This hub carries a microscope's focus knob, reduction gears and travel limit. Depths run inward from its outer face.

- It turns on a fixed 16.96 mm sleeve. A flange of 19.6 mm, at depth 0.1 to 1.5, and a 1 mm washer under it keep it on.
- A brake washer, 20.1 x 28 mm, presses on it at depth 10.5 with 69 N.
- Outer face: three 2.5 mm gear pins on radius 12.2 at 0, 60 and 120°, 20 long, standing out 14.9; two M2.5 on 12.2 at 210 and 270°; three M2 on 21.5 at 90, 210 and 330°. The knob centres on 48 mm.
- Two limit rings, bore 41.7, turn on it at depth 9.1 to 14.2. A 2.5 mm pin on radius 25 at 270° meets the nearer one's lug with up to 2 N m.
- A torsion spring, as fitted ten coils of 37 mm mean diameter, wire 0.7, lies at depth 2.3 to 12, hooks in here on radius 18.5 at 296° and winds up another 2.3 turns.
- 600 a year.

Brake, spring and limit rings all want the same few millimetres of shaft, so they are nested one round the other.

Innermost is a nose of 19.8 mm that centres the brake washer against its seat. Round that runs a groove for the spring, from 29 to 39 mm diameter. Wound up, the spring shrinks to 37 x 10/12.3 - 0.7 = 29.4 mm inside, so it still clears the core. A 2 mm floor remains, with a 1 mm hole for the spring's leg. The groove's outer wall is a skirt of 41.5 mm, on which the limit rings turn with 0.1 mm all round.

A flange 3 mm thick holds the limit pin, which takes 2/0.025 = 80 N.

The gear pins are pressed 5.1 mm deep, with about 1 mm of metal left toward both groove and bore recess.

Brass suits the many small threads and reamed holes. The hub is turned from both ends, then drilled and reamed on a mill from the bore as zero, since the gears' centres depend on it.

The part in CadQuery (millimetres):

```python
"""Gear hub. Hub of the left knob. It carries both the fine gears and the limit pin, so no shaft twists between stop and stage; the limit spring lies in its groove, the idler rings on its skirt. z = 0 is the inner end of the bore and z runs outward; the outer face, from which the brief counts depths, is at z = 12"""

import cadquery as cq
from math import asin, cos, degrees, radians, sin


def polar(r, angle, *z):
    return (r * cos(radians(angle)), r * sin(radians(angle)), *z)


PITCH = {2: 0.4, 2.5: 0.45}
PRESS = 0.02
RING_S = 77
RING_WEB = 9
HUB_S = 91
HUB_L = 12
HUB_D = 48
JOURNAL_D = 17
SLEEVE_S = 101.5
RING_FACE = RING_S + RING_WEB
HUB_FACE = HUB_S + HUB_L
HUB_NECK_L = 6
HUB_WASHER_T = 1
HUB_RECESS = SLEEVE_S - HUB_WASHER_T - HUB_S
FINE_M = 0.4
FINE_PINION = 14
FINE_WHEEL = 47
FINE_R = FINE_M * (FINE_PINION + FINE_WHEEL) / 2
GEAR_ANGLES = (0, 60, 120)
GEAR_STEP = 2.8
GEAR_L = 7.5
GEAR_PIN_D = 2.5
YOKE_ANGLES = (210, 270)
KNOB_SCREWS = [polar(21.5, a) for a in (90, 210, 330)]
CLAMP_PLAY = 0.2
CLAMP_WASHER_T = 1
COLLAR_T = 1.5
LUG_R = 27.25
LUG_HALF = 3
COLLAR_S = RING_FACE + CLAMP_PLAY + CLAMP_WASHER_T
IDLERS, IDLER_T, IDLER_PLAY, SKIRT_D, SKIRT_BORE, SKIRT_L = 2, 2.5, 0.1, 41.5, 39, 2  # each idler ring adds nearly a turn to the way down from the limit
IDLER_S = [COLLAR_S + COLLAR_T + IDLER_PLAY + k * (IDLER_T + IDLER_PLAY) for k in range(IDLERS + 1)]  # the last is the gear hub's shoulder
LIMIT_R, LIMIT_ANGLE, LIMIT_PIN_L, HUB_SHOULDER = 25, 270, 4, IDLER_S[-1] - HUB_S
LUG_ANGLE = degrees(asin((LUG_HALF + GEAR_PIN_D / 2) / LIMIT_R))  # from a limit pin to the middle of the lug that lies against it
BRAKE_SEAT = 1.5
BRAKE_NOSE_D = 19.8
COIL_CORE_D = 29
COIL_ROOM = 10
COIL_R = 18.5
LEG_R, LEG_HOLE_D = 1.2, 1  # bend of the spring's legs
COLLAR_TURN = cq.Location((0, 0, 0), (0, 0, 1), LIMIT_ANGLE + (IDLERS + 1) * LUG_ANGLE)
HUB_LEG_HOLE = (COLLAR_TURN * cq.Location((COIL_R, -LEG_R, 0))).toTuple()[0][:2]
BRIDGE_S = HUB_FACE + 2 * GEAR_STEP + GEAR_L + 0.3
BRIDGE_T = 1.5
GEAR_PIN_L = 20
GEAR_PIN_S = BRIDGE_S + BRIDGE_T - GEAR_PIN_L


def drilled(body, places, z, along, d, depth):
    """Holes from the height z, up (along = 1) or down (along = -1)."""
    holes = cq.Workplane("XY", origin=(0, 0, z)).pushPoints(places).circle(d / 2).extrude(along * depth)
    return body.cut(holes)


def tapped(body, places, z, along, m, depth):
    """Blind threads, with the core hole three pitches deeper."""
    body = drilled(body, places, z, along, m - PITCH[m], depth + 3 * PITCH[m])
    return drilled(body, places, z, along, m, depth)


def pilot(d):
    """The drill that goes before a reamer."""
    return round(d - (0.1 if d < 5 else 0.2), 1)


def reamed(body, places, z, along, d, depth):
    """Blind H7 holes, with the drill 1 deeper."""
    body = drilled(body, places, z, along, pilot(d), depth + 1)
    return drilled(body, places, z, along, d, depth)


HUB_PINS, HUB_YOKE_SCREWS = ([polar(FINE_R, a) for a in angles] for angles in (GEAR_ANGLES, YOKE_ANGLES))
HUB_LIMIT_PIN = polar(LIMIT_R, LIMIT_ANGLE)

bore, r = JOURNAL_D / 2, HUB_D / 2
nose, core, inner, outer = BRAKE_NOSE_D / 2, COIL_CORE_D / 2, SKIRT_BORE / 2, SKIRT_D / 2

profile = [
    (bore + 0.3, 0), (nose, 0), (nose, BRAKE_SEAT), (core, BRAKE_SEAT), (core, COIL_ROOM), (inner, COIL_ROOM),
    (inner, -SKIRT_L), (outer - 0.2, -SKIRT_L), (outer, 0.2 - SKIRT_L),
    (outer, HUB_SHOULDER), (LUG_R, HUB_SHOULDER), (LUG_R, HUB_NECK_L),
    (r, HUB_NECK_L), (r, HUB_L - 0.4), (r - 0.4, HUB_L), (10, HUB_L), (10, HUB_RECESS), (bore, HUB_RECESS), (bore, 0.3),
]
part = cq.Workplane("XZ").polyline(profile).close().revolve(360, (0, 0, 0), (0, 1, 0))

part = reamed(part, HUB_PINS, HUB_L, -1, GEAR_PIN_D - PRESS, HUB_FACE - GEAR_PIN_S)
part = tapped(part, HUB_YOKE_SCREWS, HUB_L, -1, 2.5, 6.5)
part = tapped(part, KNOB_SCREWS, HUB_L, -1, 2, 4.5)
part = reamed(part, [HUB_LIMIT_PIN], HUB_SHOULDER, 1, GEAR_PIN_D - PRESS, LIMIT_PIN_L)
part = drilled(part, [HUB_LEG_HOLE], HUB_L, -1, LEG_HOLE_D, HUB_L - COIL_ROOM)

result = part
```
